Three circuit boards must come out of a microscope's column from below, together, so that they can be unplugged and changed on the bench. The part closes a floor opening of 96 x 146 mm; measured from the opening's centre and the part's underside, which lies only 0.5 above the table, four M3 threads stand at (±43, ±68) behind seats at height 4. The boards have 2.4 mm holes and pins underneath: a controller with holes at x −42 and 20, y −41 and 27; a motor driver at x ±14.5, y 40 and 66; and a converter at x ±16.5, y −67 and −53. Together they weigh about 0.1 kg, plugs are pushed in by hand, the room is dry, and 20 trays are needed a year.

With 0.5 mm to the table no screw head may stand out, so the four M3 screws are countersunk. A 2 mm plate would keep only 0.3 behind that countersink, so it grows to 4 under each screw in a 9 mm pad, which also meets the seat.

The plate is 95.6 x 145.6, which leaves 0.2 all round. Twelve bosses, 5.4 across and 5 high, keep the boards' pins off the plate. Their 1.7 mm pilots take 2.2 mm tapping screws and run 6 deep, 1 into the plate; a 6.5 mm screw through a 1.6 mm board enters by 4.9.

It is printed in PLA, flat with the bosses upward. Nothing overhangs except the countersinks, and the load is only boards and plugs.

CAD program (CadQuery, mm):

```python
"""Board tray. The pedestal's floor, which comes out downward with controller, converter and Z driver."""

import cadquery as cq

WALL = 2  # walls and decks of the hollow prints
GAP = 0.2  # push fit between prints
CLEAR = 3.4  # M3 clearance hole
BOSS = 9  # pad round a countersunk screw
PILOT, PILOT_BOSS = 1.7, 5.4  # for 2.2 tapping screws
WIDTH = 150
BASE_REAR = -125
COVER_T = 2
COVER_SEAT = 4
TRAY_SCREWS = [(x, y) for x in (-43, 43) for y in (-68, 68)]
PEDESTAL_L = 100
PEDESTAL_X = BASE_REAR - PEDESTAL_L / 2
DRIVER_HOLES = [(x, y) for x in (-14.5, 14.5) for y in (-13, 13)]
Z_DRIVER_AT = (PEDESTAL_X, 53)
CONTROLLER_HOLES = [(x, y) for x in (-31, 31) for y in (-34, 34)]
CONTROLLER_AT = (-186, -7)
CONVERTER_HOLES = [(x, y) for x in (-16.5, 16.5) for y in (-7, 7)]
CONVERTER_AT = (PEDESTAL_X, -60)
STAND = 5  # height of the boards' bosses


def floor_cover(x0, x1, screws):
    """A plate between the side walls, thickened where it is countersunk."""
    side = WIDTH / 2 - WALL - GAP
    return (
        cq.Workplane("XY")
        .moveTo((x0 + x1) / 2, 0)
        .rect(x1 - x0 - 2 * GAP, 2 * side)
        .extrude(COVER_T)
        .pushPoints(screws)
        .circle(BOSS / 2)
        .extrude(COVER_SEAT)
        .copyWorkplane(cq.Workplane(cq.Plane((0, 0, 0), (1, 0, 0), (0, 0, -1))))
        .pushPoints([(x, -y) for x, y in screws])
        .cskHole(CLEAR, 6.72, 90)
    )


def shifted(points, dx, dy=0):
    return [(x + dx, y + dy) for x, y in points]


PEDESTAL_BOSSES = [*shifted(CONTROLLER_HOLES, *CONTROLLER_AT), *shifted(DRIVER_HOLES, *Z_DRIVER_AT), *shifted(CONVERTER_HOLES, *CONVERTER_AT)]

bosses = shifted(PEDESTAL_BOSSES, -PEDESTAL_X)
board_tray = (
    floor_cover(WALL - PEDESTAL_L / 2, PEDESTAL_L / 2 - WALL, TRAY_SCREWS)
    .copyWorkplane(cq.Workplane("XY", origin=(0, 0, COVER_T)))
    .pushPoints(bosses)
    .circle(PILOT_BOSS / 2)
    .extrude(STAND)
    .copyWorkplane(cq.Workplane("XY", origin=(0, 0, COVER_T + STAND)))
    .pushPoints(bosses)
    .hole(PILOT, STAND + 1)
)

result = board_tray
```
